- Keeps the middle of a cabinet door from giving and drumming when a hand pushes it shut.
- The door is 1.5 mm sheet, 632 x 701 mm, with flanges that make it 20 mm deep overall. Only its edges are stiff.
- It sits behind the sheet at mid-height, on three 4 mm blind rivets 125 mm apart in a level row.
- Cables and switchgear lie behind the door, so nothing may stand deeper than the flanges.
- Load: a push of 100 N midway between the outer rivets.
- Dry cabinet, painted door. 60 a year.

Flat sheet bends easily, so what the door needs is depth. The flanges allow 20 mm, less 1.5 for the door's own sheet, which leaves 18.5.

I fold an angle from 1.5 mm DC01: a 30 mm leg for the rivets and an 18.5 mm leg standing off the door, flush with its flanges. Folding raises the second moment from about 8 mm⁴ for the flat strip to about 2,000. Under 100 N over the 650 mm between outer rivets, the angle alone gives 100 x 650³ / (48 x 210,000 x 2,000) = 1.4 mm.

It stands upright and is 680 mm long, which puts 15 mm beyond each outer rivet. The 4.1 mm holes sit in the middle of the wide leg, clear of the bend, so the rivets' tails lie flat. One bend and five holes come straight from laser and press brake.

The outer rivets must stand firm, and upright they do: they sit 23 mm from the door's bottom edge and 28 mm from its top one, close to the flanges. A level angle on the brief's row of three, 280 mm long, would itself bend by only 0.08 mm, but its rivets would sit in limp sheet: it would stop 118 mm short of one side edge of the door and 234 mm short of the other. Bare sheet of this size gives up to 0.0127 x 100 x 632² / 65,000 = 8 mm, and so short an angle only spreads the push, so the middle would still give by some millimetres. Nor can a level angle reach both edges, since the door's pull bars the way at this height.

So I keep only the middle rivet of the brief's row, and set two above it and two below, 162.5 mm apart. This departs from the three in a level row, and I ask the door's designer for holes to match: four new ones of 4.1 mm, 162.5 and 325 mm above and below the middle one, with the row's two outer holes left out.

CAD program (CadQuery, mm):

```python
"""Door stiffener."""

import cadquery as cq

SHEET_T = 1.5
DOOR_DEEP = 20
RIVET_ZS = (157, 319.5, 482, 644.5, 807)  # upright, the outer ones close to the door's flanges
RIVET_HOLE_D = 4.1

w, h, deep, t = 30, RIVET_ZS[-1] - RIVET_ZS[0] + 30, DOOR_DEEP - SHEET_T, SHEET_T

# A right-angle flange, inside radius t
angle = (
    cq.Workplane("XY")
    .moveTo(-w / 2, 0)
    .lineTo(w / 2 - 2 * t, 0)
    .tangentArcPoint((w / 2, 2 * t), relative=False)
    .lineTo(w / 2, deep)
    .lineTo(w / 2 - t, deep)
    .lineTo(w / 2 - t, 2 * t)
    .tangentArcPoint((w / 2 - 2 * t, t), relative=False)
    .lineTo(-w / 2, t)
    .close()
    .extrude(h / 2, both=True)
)

rivet_holes = (
    cq.Workplane("XZ")
    .pushPoints([(0, z - RIVET_ZS[2]) for z in RIVET_ZS])
    .circle(RIVET_HOLE_D / 2)
    .extrude(-SHEET_T)
)

result = angle.cut(rivet_holes)
```
